A cabinet heater hangs on a mounting rail and is locked by a sliding catch, which this spring pushes upward with about 14 N when the rail holds the catch 0.7 mm down, and with no more than 25 N when a finger draws it down its full 2.4 mm. The spring bears on two ledges, 31.5 to 36.5 mm either side of the centre, between end walls 73.2 mm apart; the catch's underside has a groove 4.5 mm wide and 0.8 mm deep to keep the spring in place, and the groove's flat floor lies 7.1 mm above the ledges when the catch is fully up. Cabinet air is 0 to 60 °C and may be damp, and 20,000 springs are needed a year.

The catch needs a soft push in a space that is wide but only 4.5 mm deep, so I use a bowed leaf that lies across the full width. It is blanked and bent from hard 301 stainless strip, which stands the damp air.

The leaf spans 72 mm as fitted and is 4.2 mm wide and 0.8 mm thick. Its rate is 48EI/L³ = 48 x 190,000 x 0.179 / 72³ = 4.4 N/mm, so the last 1.7 mm of travel add only 7.5 N: about 14 N on the rail becomes 22 N fully drawn. The bending stress is then 22 x 72 / 4 / 0.448 = 880 MPa, which calls for hard-rolled strip.

The model shows the leaf's free shape: both halves slope at 14°, the ends are 71 mm apart and the crown stands 9.6 mm high. The catch, fully up, holds the crown down at 7.1 mm, so the leaf is sprung by 2.5 mm there and by 3.2 mm on the rail, where it pushes with 3.2 x 4.4 = 14 N. A leaf bent to the fitted height of 7.1 mm would push with just 0.7 x 4.4 = 3 N on the rail, 11 N too little. With the catch fully drawn the crown still stands 4.7 mm high, so the travel doesn't flatten the bow. The crown is bent to a 4 mm inside radius, five thicknesses, so that the hard strip doesn't crack. The straight ends are free to slide outward on the ledges as the bow sinks.

The model, in CadQuery:

```python
"""Rail spring, drawn free; the catch, fully up, holds its crown down by 2.5 mm. A bowed leaf: its ends lie on the ledges, its crown lifts the catch"""

from math import cos, radians, sin, tan
import cadquery as cq

LEAF_SPAN, LEAF_T, LEAF_R, LEAF_B, LEAF_SLOPE = 71, 0.8, 4, 4.2, 14.1
LEAF_RISE = LEAF_SPAN / 2 * tan(radians(LEAF_SLOPE))

dx, dz = LEAF_T * sin(radians(LEAF_SLOPE)), LEAF_T * cos(radians(LEAF_SLOPE))

spring = (
    cq.Workplane("XZ")
    .polyline([
        (-LEAF_SPAN / 2, 0),
        (0, LEAF_RISE),
        (LEAF_SPAN / 2, 0),
        (LEAF_SPAN / 2 + dx, dz),
        (0, LEAF_RISE + LEAF_T / cos(radians(LEAF_SLOPE))),
        (-LEAF_SPAN / 2 - dx, dz),
    ])
    .close()
    .extrude(LEAF_B)
    .edges(cq.selectors.NearestToPointSelector((0, -LEAF_B / 2, LEAF_RISE)))
    .fillet(LEAF_R)
    .edges(">Z")
    .fillet(LEAF_R + LEAF_T)
)

result = spring
```
